- Front closure of a 25 mm pneumatic cylinder: guides and seals its piston rod and stops the piston.
- Datum: the front face, against a flange with a 14 mm socket 2.5 mm deep and four M5 screws on a 16.5 mm square, reaching 7 mm in.
- 32 mm behind: mouth of the 31 mm barrel, with a gasket seat 27.8 x 2.1 for O-ring 25 x 1.5, then M27 x 1 to 8 mm depth; 20 N m.
- 37.5 mm behind: stop face for a 22 mm bumper, 2.6 kN.
- Ahead of the stop: an 11.5 mm sleeve enters 12.5 mm; seal 15.3 x 2.6 lifts 0.4 mm; pressed ring 16.55 x 2.5.
- Rod 9.96 mm; bush 13.04 x 10; lip seal 10 x 14 x 2.8 with dust lip.
- From above: M5 port 10° one side of upright; M6 x 0.5 needle retainer 30° to the other, 4 mm long below its 8 mm hexagon, with O-ring 5 x 1; its needle, tapered from 0.9 to 1.9 mm, shuts a 1.5 mm orifice 6 mm below the hexagon's seat.
- 15 bar proof; 1,500 a year.

Rod, sleeve and bore share one axis, so the thread and all seats of the inner end are turned in one chucking. The material is 6061-T6, hard-anodised.

From the inner end, a 23 mm recess 2.5 mm deep forms the bumper's stop. Behind it lie the ring seat, 2.7 mm deep so that the ring never takes the blow, the 3 mm seal pocket and a 13.5 mm chamber. The chamber reaches 20.5 mm past the stop, which clears the sleeve and meets the port.

The rod bush sits in a 13 mm bore against a shoulder. One millimetre further on, a 14 x 3.3 mm groove holds the rod seal, and an 11.5 mm opening leaves room for its dust lip.

Port and needle lie 20 and 24 mm behind the front face. A 1.7 mm bypass joins the stop face to the needle's orifice. Flats 29 mm across take the spanner, and the M5 holes are tapped 8.5 mm deep.

The part in CadQuery (millimetres):

```python
"""Rod cover. Its inner end is z = 0 and z runs forward: the front face, the brief's datum, is at z = 40; y is up."""

import math
import cadquery as cq

STROKE = 146  # 5.75 inch
BREAK = 0.3  # broken edges and lead-ins
COARSE = {3: 0.5, 5: 0.8, 6: 1, 8: 1.25}  # ISO 261 pitches
DRILL_POINT = 140
BLOCK_L = 80
END_CHAMFER = 0.5
BARREL_D, BARREL_L, COVER_L = 31, 191, 32
FLATS_AF, FLATS_L = 29, 11
SPIGOT_D, SPIGOT_H, SPIGOT_PLAY = 14, 2, 0.06
END_M, END_SQUARE = 5, 16.5
END_TAP, END_DRILL = 8.5, 10
HEAD_L = 22.5  # the barrel's closed end
TUBE_M = 27
TUBE_THREAD_L = 8
GASKET_ROOT = 25.4
GASKET_W = 2.1
ROD_HOLE = 10.4
ROD_BUSH_D = 13
ROD_SEAL_D = 14
ROD_SEAL_GROOVE = 3.3
DUST_LIP_HOLE = 11.5
ROD_BUSH_END, ROD_SEAL_Z = 34, 35  # from the cover's inner end
STOP_RECESS_D = 23  # the front bumper lands on its floor
SPOT_R = 14.7  # spot faces, from the axis
PORT_M, PORT_SPOT_D, PORT_TAP, PORT_ANGLE = 5, 12, 5.5, -10  # M5 x 0.8 air port, for fittings to 10 across flats
FRONT_PORT = 20
NEEDLE_SPOT_D, NEEDLE_ANGLE = 9.5, 30
FRONT_NEEDLE = 24
CHAMBER_D = 13.5
FRONT_CHAMBER = 20.5
RING_D = 16.5
RING_L = 2.5
RING_SEAT = RING_L + 0.2  # sunk, so that it never takes the end stop
SEAL_POCKET_D, SEAL_POCKET = 15.8, RING_SEAT + 3
BYPASS_D, BYPASS_R, ORIFICE_D = 1.7, 9.9, 1.5
VALVE_M = 6
VALVE_PITCH = 0.5
VALVE_TAP = 4.9
VALVE_FLOOR = 6
VALVE_RECESS_D = 6.6
VALVE_RECESS = 1.3
LAND = 1.2
WEAR_GROOVE = 3.4
SEAL_GROOVE = 2.4
MAGNET_T = 3
MAGNET_PLAY = 0.1
SLEEVE_FLANGE_T = 1.5
BUMPER_T = 1.5
WEAR_Z = LAND
SEAL_Z = WEAR_Z + WEAR_GROOVE + LAND
MAGNET_Z = SEAL_Z + SEAL_GROOVE + LAND
PISTON_L = MAGNET_Z + MAGNET_T + MAGNET_PLAY
COVER_FACE = TUBE_THREAD_L + COVER_L
BARREL_Y = BLOCK_L - COVER_L - BARREL_L
COVER_Y = BLOCK_L - COVER_FACE
REAR_STOP_Y = BARREL_Y + HEAD_L
PISTON_Y = REAR_STOP_Y + BUMPER_T
FRONT_STOP_Y = PISTON_Y + PISTON_L + SLEEVE_FLANGE_T + BUMPER_T + STROKE
STOP_RECESS = FRONT_STOP_Y - COVER_Y


def pair(pitch):
    return [(-pitch / 2, 0), (pitch / 2, 0)]


def four(across, high):
    return [(-across / 2, high / 2), (across / 2, high / 2), (across / 2, -high / 2), (-across / 2, -high / 2)]


def point_length(d):
    return d / 2 / math.tan(math.radians(DRILL_POINT / 2))


END_HOLES = four(END_SQUARE, END_SQUARE)


def half_section(*points):
    """The half section of a round piece, from (diameter, z) corners."""
    return cq.Workplane("XZ").polyline([(d / 2, z) for d, z in points]).close()


def lead_in(d, edge=BREAK):
    return [(d + 2 * edge, 0), (d, -edge)]


def blind_thread(m, tapped, drilled):
    """A tapped hole that ends in the drill's point."""
    core = m - COARSE[m]
    return half_section(
        (0, 0), *lead_in(m), (m, -tapped), (core, -tapped), (core, -drilled), (0, -drilled - point_length(core))
    ).revolve().val()


def radial(angle, z, r=SPOT_R):
    """A place on the cylinder's side, its z pointing outward."""
    x, y = math.sin(math.radians(angle)), math.cos(math.radians(angle))
    return cq.Plane(origin=(r * x, r * y, z), xDir=(0, 0, 1), normal=(x, y, 0))


def air_ways(body, stop_z, port_z, needle_z):
    """Port, needle seat and bypass of one end of the cylinder."""
    into_chamber = SPOT_R - CHAMBER_D / 2 + 1
    port_core = PORT_M - COARSE[PORT_M]
    port = half_section(
        (0, 2), (PORT_SPOT_D, 2), (PORT_SPOT_D, 0),
        *lead_in(PORT_M), (PORT_M, -PORT_TAP),
        (port_core, -PORT_TAP), (port_core, -into_chamber), (0, -into_chamber),
    ).revolve().val()
    valve_core = VALVE_M - VALVE_PITCH
    needle = half_section(
        (0, 2), (NEEDLE_SPOT_D, 2), (NEEDLE_SPOT_D, 0),
        *lead_in(VALVE_RECESS_D), (VALVE_RECESS_D, -VALVE_RECESS),
        (VALVE_M, -VALVE_RECESS), (VALVE_M, -VALVE_TAP),
        (valve_core, -VALVE_TAP), (valve_core, -VALVE_FLOOR),
        (ORIFICE_D, -VALVE_FLOOR), (ORIFICE_D, -into_chamber), (0, -into_chamber),
    ).revolve().val()
    bypass = (
        cq.Workplane("XY", origin=radial(NEEDLE_ANGLE, stop_z, BYPASS_R).origin.toTuple())
        .circle(BYPASS_D / 2)
        .extrude(needle_z - stop_z)
    )
    return (
        body.cut(cq.Workplane(obj=port.moved(radial(PORT_ANGLE, port_z).location)))
        .cut(cq.Workplane(obj=needle.moved(radial(NEEDLE_ANGLE, needle_z).location)))
        .cut(bypass)
    )


def end_face(body, z):
    """The spanner flats and the four tapped holes at one end of the cylinder."""
    face = cq.Workplane("XY", origin=(0, 0, z))
    thread = blind_thread(END_M, END_TAP, END_DRILL)
    flats = face.pushPoints(pair(FLATS_AF + BARREL_D)).box(BARREL_D, BARREL_D, 2 * FLATS_L)
    holes = face.pushPoints(END_HOLES).eachpoint(lambda loc: thread.moved(loc), useLocalCoordinates=True)
    return body.cut(flats).cut(holes)


END_OUTSIDE = [(SPIGOT_D - SPIGOT_PLAY - 2 * BREAK, SPIGOT_H), (SPIGOT_D - SPIGOT_PLAY, SPIGOT_H - BREAK), (SPIGOT_D - SPIGOT_PLAY, 0), (BARREL_D - 2 * BREAK, 0), (BARREL_D, -BREAK)]
CUSHION_SEAT = [(RING_D, 0), (RING_D, RING_SEAT), (SEAL_POCKET_D, RING_SEAT), (SEAL_POCKET_D, SEAL_POCKET), (CHAMBER_D, SEAL_POCKET)]
COVER_OUTSIDE = [(TUBE_M - 1.4, 0), (TUBE_M, 0.7), (TUBE_M, TUBE_THREAD_L - GASKET_W), (GASKET_ROOT, TUBE_THREAD_L - GASKET_W), (GASKET_ROOT, TUBE_THREAD_L),
                 (BARREL_D - 2 * BREAK, TUBE_THREAD_L), (BARREL_D, TUBE_THREAD_L + BREAK)]
COVER_INSIDE = [(STOP_RECESS_D + 2 * BREAK, 0), (STOP_RECESS_D, BREAK), (STOP_RECESS_D, STOP_RECESS),
                *[(d, STOP_RECESS + z) for d, z in (*CUSHION_SEAT, (CHAMBER_D, FRONT_CHAMBER), (ROD_BUSH_D, FRONT_CHAMBER + END_CHAMFER))],
                (ROD_BUSH_D, ROD_BUSH_END), (ROD_HOLE, ROD_BUSH_END),
                (ROD_HOLE, ROD_SEAL_Z), (ROD_SEAL_D, ROD_SEAL_Z), (ROD_SEAL_D, ROD_SEAL_Z + ROD_SEAL_GROOVE), (DUST_LIP_HOLE, ROD_SEAL_Z + ROD_SEAL_GROOVE),
                *[(d, COVER_FACE + SPIGOT_H + z) for d, z in reversed(lead_in(DUST_LIP_HOLE))]]

cover = half_section((0, 0), *COVER_OUTSIDE, *[(d, COVER_FACE + z) for d, z in reversed(END_OUTSIDE)], (0, COVER_FACE + SPIGOT_H)).revolve()
cover = cover.cut(half_section((0, 0), *COVER_INSIDE, (0, COVER_FACE + SPIGOT_H)).revolve())
cover = end_face(cover, COVER_FACE)
cover = air_ways(cover, STOP_RECESS, COVER_FACE - FRONT_PORT, COVER_FACE - FRONT_NEEDLE)

result = cover
```
